- Hand lever that opens the pinch rolls of a welding-wire feeder and keeps them open while wire is threaded.
- Datum: its pivot, an 8 mm shoulder screw with 10 mm of shoulder; 2 mm of that is taken by washers.
- Below lies the flat top of a spring-loaded arm, from x = −4 to 16 mm, 8.5 mm under the pivot when the rolls are shut.
- That arm hinges at x = 61, y = −6. Pushing it down to 12.5 mm under the pivot opens the rolls 2 mm and tilts it nearly 4°.
- The arm pushes back with about 112 N when open.
- The arm is part of the wire drive, which is live at welding voltage while the source is on.
- A 4 mm stop pin stands 12 mm from the pivot, at 30.5°.
- Used by a gloved hand, with metal dust about.
- 1,500 a year.

The lever needs two working distances from one pivot. A round hub of 8 mm radius clears the shut arm by 0.5 mm, and a cam flat 12.5 mm from the pivot pushes it down the required 4 mm. The least gap when shut is 0.25 mm, under the cam's corner.

The flat spans x = −2 to 5 mm, both sides of the pivot line, so the arm's push keeps the lever open. To close it, the user rolls it over the rounded corner. That corner lies 2 mm past the pivot line, so with friction of 0.15, both there and on the pivot's 4 mm radius, it takes 112 × (2 + 0.15 × (12.5 + 4)) / 36 = 14 N at the handle.

I laser-cut the profile from 10 mm S235 plate and mill one face to leave 7.9 ± 0.05 mm, so the lever has 0.05 to 0.15 mm of play in the 8 mm that the shoulder screw leaves free. Unmilled 8 mm plate would jam: it varies by 0.35 mm, and a thick one is clamped when the screw is tightened. Nor can it be milled to size, as it can come at 7.65 mm. The pivot hole is reamed to 8 mm so the lever does not rock. Zinc plating protects it. The handle is 6 mm wide up to its rounded tip, 39 mm from the pivot, and the cam's flank meets the stop pin when shut.

On opening, the lever touches the live arm, so a bare steel handle would bring welding voltage to the hand. After plating, I have its outer 25 mm dipped in PVC for a grip 1 mm thick, which makes it 8 mm wide there. The rest of the lever stays bare. The source must still be off for threading, as the wire is live too.

The model, in FreeCAD:

```python
"""Release lever. The pivot is the origin, and the cam flat is drawn level: the lever stands 4 degrees counter-clockwise from here when open, and 67 when shut."""

import math
import FreeCAD as App
import Part
from FreeCAD import Vector


def polar(r, angle, at=(0, 0)):
    return Vector(at[0] + r * math.cos(math.radians(angle)), at[1] + r * math.sin(math.radians(angle)), 0)


def corners_of(outline):
    """Each circle with the angle of the outward normal where the band meets it, and the angle that the band turns there."""
    normals = [math.degrees(math.atan2(b[1] - a[1], b[0] - a[0]) - math.acos((a[2] - b[2]) / math.hypot(b[0] - a[0], b[1] - a[1]))) for a, b in zip(outline, outline[1:] + outline[:1])]
    return [(*c, on, (off - on) % 360 if c[2] > 0 else (off - on + 180) % 360 - 180) for c, on, off in zip(outline, normals[-1:] + normals, normals)]


def sketch(outline):
    arcs = [[polar(r, on + turn * f, (x, y)) for f in (0, 0.5, 1)] for x, y, r, on, turn in corners_of(outline)]
    edges = []
    for arc, following in zip(arcs, arcs[1:] + arcs[:1]):
        edges.append(Part.Arc(*arc).toShape())
        edges.append(Part.LineSegment(arc[2], following[0]).toShape())
    return Part.Face(Part.Wire(edges))


HUB = 8
LIFT = 12.5  # a cam past centre holds the rolls 2 mm open
LENGTH = 36
CAM_FLAT = [(x, 2.5 - LIFT, 2.5) for x in (-2, 5)]
LEVER_THICK = 7.9  # within 0.05; the shoulder screw leaves 8 free, and plain 8 mm plate varies by 0.35
PIVOT = 8  # ream
# The handle's outer 25 mm is dipped in PVC, 1 thick, against the arm's welding voltage; the grip isn't drawn.
RELEASE_LEVER = [(0, 0, HUB), (-LENGTH, HUB - 3, 3), (-HUB - 2.2, 0, -2), (0, 0, HUB), *CAM_FLAT]

lever = sketch(RELEASE_LEVER).extrude(Vector(0, 0, LEVER_THICK))
pivot = Part.makeCylinder(PIVOT / 2, LEVER_THICK + 1, Vector(0, 0, -0.5))

result = lever.cut(pivot)
Part.show(result)
```
